This is the visible top frame and main beam of a touch table, sloping 10 degrees.

Datum: the middle of its outer face, x up the slope. It fits between two rails, 1032 mm apart and 50 mm deep; the table's front and rear planes are plumb and 615 mm apart. Three M8 screws enter each end at x = 0 and ±290, 17 mm plumb below the face, into 4 mm backing bars with 10.6 mm holes.

Behind the face lies a 970 x 562 mm glass, sealed all round; the 941 x 529 mm picture must show. Tapped M4 studs hold the glass, 5 mm outside its edges at 170 mm pitch: six per long side, four per short. They are welded on from behind. A bottom cover closes the back with five M4 screws along each long side, 230 mm apart.

Visitors lean with 500 N anywhere. 600 a year.

One tray does all of this: 1.5 mm S235, laser cut, folded, welded at the corners and powder coated with the threads masked. At 600 a year that needs no press tool.

The window is 950 x 542 mm. It clears the picture by 4.5 mm at each end and 6.5 mm along the long sides, and covers 10 mm of the glass all round for the seal.

At 48.5 mm the tray is slightly shallower than the rails. Its front and rear walls are plumb, so they fold through 80 and 100 degrees. Return flanges, about 17 mm wide, stiffen these walls and take ten pressed-in M4 nuts for the cover. The plumb rear wall brings its flange over the studs, so six 20 mm notches let the welding chuck and drivers through. The front flange stays clear.

Each end wall has three 10.6 mm holes, which match the backing bar's and let the M8 screws through. With 500 N near an end, I estimate up to 234 MPa in the end wall's bend against a yield of 235, so this must be tested.

The part in CadQuery (millimetres):

```python
"""Bezel, lying face down: x up the slope, z from the outer face into the table."""

from math import cos, radians, sin, tan
import cadquery as cq

WIDTH = 1092
SLOPE = 10
TUBE_H = 30
TOP_BOLT_PITCH = 290
TOP_BOLT_DROP = 17
LEAN, SPAN = tan(radians(SLOPE)), WIDTH - 2 * TUBE_H
BEZEL_W = 622
WINDOW = (542, 950)
BEZEL_T, BEZEL_H, CORNER_GAP, RELIEF = 1.5, 48.5, 0.2, 4.5
RETURN_W, RETURN_NUT_IN, RETURN_NUT_PITCH = 16, 9, 230  # flanges along the front and rear walls, from their corners
TOOL_NOTCH_D = 20  # in the rear flange over each stud, for the welding chuck and the drivers
WELD_NUT_HOLE = 10.6
M4_CLINCH = 5.4
LAP = 10
STUD_OUT = 5
STUD_PITCH = 170
STUD_COUNT = 6
PANEL_W = WINDOW[0] + 2 * LAP


def row(x, pitch, count):
    return [(x, (k - (count - 1) / 2) * pitch) for k in range(count)]


RETURN_Z = BEZEL_H - BEZEL_T / 2
RETURN_X = -RETURN_Z * LEAN  # middle between the return flanges
WALL_BOLTS = [(i * TOP_BOLT_PITCH - TOP_BOLT_DROP * sin(radians(SLOPE)), TOP_BOLT_DROP * cos(radians(SLOPE))) for i in (-1, 0, 1)]
REAR_STUDS = row(PANEL_W / 2 + STUD_OUT, STUD_PITCH, STUD_COUNT)
WALL_T = BEZEL_T / cos(radians(SLOPE))  # thickness of the plumb walls, measured along the face
HALF = (BEZEL_W - WALL_T) / 2
EDGE_X = HALF - RETURN_NUT_IN
RETURN_NUTS = [p for side in (-1, 1) for p in row(RETURN_X + side * EDGE_X, RETURN_NUT_PITCH, 5)]

FACE_FRONT, FACE_REAR = (side * (BEZEL_W / 2 - 2 * BEZEL_T * tan(radians(45 + side * SLOPE / 2))) for side in (-1, 1))
FACE_CORNERS = [(x, side * (SPAN / 2 - 2 * BEZEL_T)) for x in (FACE_FRONT, FACE_REAR) for side in (-1, 1)]


def end_outline(width, low, high):
    """An outline between two plumb edges."""
    return [(side * width / 2 - z * LEAN, z) for side, z in ((-1, low), (1, low), (1, high), (-1, high))]


END_WALL = end_outline(BEZEL_W, RELIEF, BEZEL_H)


def rounded_bar(outline, radius):
    """A bar between the end walls, with its long edges rounded."""
    return (
        cq.Workplane("XZ")
        .polyline(outline)
        .close()
        .extrude(SPAN / 2 - BEZEL_T - CORNER_GAP, both=True)
        .edges("|Y")
        .fillet(radius)
    )


# The face, the plumb front and rear walls, and their return flanges
hollow = rounded_bar(end_outline(BEZEL_W - 2 * WALL_T, BEZEL_T, BEZEL_H - BEZEL_T), BEZEL_T)
opening = cq.Workplane("XY", origin=(RETURN_X, 0, RETURN_Z)).box(2 * (HALF - RETURN_W), SPAN, 2 * BEZEL_T)
end_reliefs = (
    cq.Workplane("XY")
    .pushPoints([(0, -SPAN / 2), (0, SPAN / 2)])
    .box(2 * BEZEL_W, 4 * BEZEL_T, 2 * RELIEF)
)
bezel = (
    rounded_bar(end_outline(BEZEL_W, 0, BEZEL_H), 2 * BEZEL_T)
    .cut(hollow)
    .cut(opening)
    .cut(end_reliefs)
)

# The bends from the face up to the end walls
channel_inside = (
    cq.Workplane("XY", origin=(FACE_FRONT, 0, BEZEL_T))
    .box(FACE_REAR - FACE_FRONT, SPAN - 2 * BEZEL_T, RELIEF, centered=(False, True, False))
    .edges("|X and <Z")
    .fillet(BEZEL_T)
)
channel = (
    cq.Workplane("XY", origin=(FACE_FRONT, 0, 0))
    .box(FACE_REAR - FACE_FRONT, SPAN, RELIEF, centered=(False, True, False))
    .edges("|X and <Z")
    .fillet(2 * BEZEL_T)
    .cut(channel_inside)
)

end_wall = (
    cq.Workplane("XZ", origin=(0, SPAN / 2, 0))
    .polyline(END_WALL)
    .close()
    .pushPoints(WALL_BOLTS)
    .circle(WELD_NUT_HOLE / 2)
    .extrude(BEZEL_T)
)
bezel = bezel.union(channel).union(end_wall).union(end_wall.mirror("XZ"))

window = (
    cq.Workplane("XY")
    .rect(*WINDOW)
    .pushPoints(FACE_CORNERS)  # round ends of the corner reliefs
    .circle(BEZEL_T / 2)
    .extrude(RELIEF)
)
return_holes = (
    cq.Workplane("XY", origin=(0, 0, BEZEL_H))
    .pushPoints(RETURN_NUTS)
    .circle(M4_CLINCH / 2)
    .extrude(-BEZEL_T)
)
tool_notches = (
    cq.Workplane("XY", origin=(0, 0, BEZEL_H))
    .pushPoints(REAR_STUDS)
    .circle(TOOL_NOTCH_D / 2)
    .extrude(-BEZEL_T)
)

result = bezel.cut(window).cut(return_holes).cut(tool_notches)
```
